- The on-off button under a small toy robot, pressed by a finger from below.
- Datum: the switch's axis at the paper; z up, mm.
- Switch: latching, hangs from a board above. Square stem 3 x 3, its end at z 3.0 when out, 2.5 travel upward; body's face at z 7.8.
- Chassis floor: z 1.8 to 3.0, round hole 9.6. The button comes in from above, on the switch.
- It must stay off the paper, and must not fall out if it leaves the stem.
- Free room above the floor: 5.6 from the axis toward the front corners, 9 to both sides.
- A push of about 2 N works the switch.
- Make 200,000 a year.

The height is boxed in: the face must clear the paper, and at full travel the top must clear the switch's body. A button 4.1 mm high with its face at z 0.9 does both. It stands 0.9 mm below the floor for the finger, and pressed home its top stops 0.3 mm short of the switch.

A square socket, 2.96 mm wide and 2 mm deep, presses on the 3 mm stem. A ring-shaped groove round it leaves a 5.4 mm boss and a 1 mm outer wall, so the socket can give a little and the button has no thick lump at its back.

Two ears reach 1.1 mm beyond the hole's edge, 0.7 mm above the floor. If the press fit lets go, they catch.

The body is 9 mm across at the back, 0.3 mm clear of the hole all round, and its face edge is rounded to 0.6 mm. It is moulded in ABS and parted on its back, with no slides.

CAD program (build123d, mm):

```python
"""Power button. Built on its face; two ears over the floor keep it in the robot."""

from math import radians, tan
from build123d import *

DRAFT = 1
GRIP = 0.04  # interference of the socket on the switch's stem
MAIN_Z = 15
BUTTON_D = 9
BUTTON_Z = 0.9
LATCHING_PUSH_SWITCH_OUT = 12  # from the board down to the stem's end when out
LATCHING_PUSH_SWITCH_STEM = 3  # stem width, both ways
CUT = Mode.SUBTRACT
UP = (0, 0, 1)
DOWN = (0, 0, -1)
SIDES = (-1, 1)


def peg(at, way, d, length, draft=0.0):
    """A round peg, boss or hole that is d across at its start and narrows by the draft."""
    plane = Plane(at, z_dir=way)
    return Solid.make_cone(d / 2, d / 2 - length * tan(radians(draft)), length, plane) if draft else Solid.make_cylinder(d / 2, length, plane)


def slab(xs, ys, zs, along=UP, draft=0.0):
    """A box between the given limits that narrows by the draft toward along."""
    low, high = (Vector(*(pick(v) for v in (xs, ys, zs))) for pick in (min, max))
    box = Solid.make_box(*(high - low), Plane(low))
    if not draft:
        return box
    length = abs((high - low).dot(Vector(along)))
    return prism(box.faces().sort_by(Axis((0, 0, 0), along))[0], along, length, draft)


def prism(face, way, length, draft=0.0):
    """A flat outline drawn out along way, narrowing by the draft."""
    if not draft:
        return Solid.extrude(face, Vector(way) * length)
    end = grown(face, -length * tan(radians(draft))).translate(Vector(way) * length)
    return Solid.make_loft([face.outer_wire(), end.outer_wire()], ruled=True)


def grown(face, by):
    return Face(face.outer_wire().offset_2d(by, kind=Kind.INTERSECTION)) if by else face


stem = MAIN_Z - LATCHING_PUSH_SWITCH_OUT - BUTTON_Z
with BuildPart() as button:
    add(peg((0, 0, stem + 2), DOWN, BUTTON_D, stem + 2, DRAFT))
    fillet(button.edges().group_by(Axis.Z)[0], 0.6)
    add([slab((-1.5, 1.5), (s * (BUTTON_D / 2 - 0.8), s * (BUTTON_D / 2 + 1.4)), (stem + 0.7, stem + 2)) for s in SIDES])
    with BuildSketch(Plane.XY.offset(stem)):
        Circle(BUTTON_D / 2 - 1)
        Circle(LATCHING_PUSH_SWITCH_STEM / 2 + 1.2, mode=CUT)
        Rectangle(LATCHING_PUSH_SWITCH_STEM - GRIP, LATCHING_PUSH_SWITCH_STEM - GRIP)
    extrude(amount=2, mode=CUT)

result = button.part
```
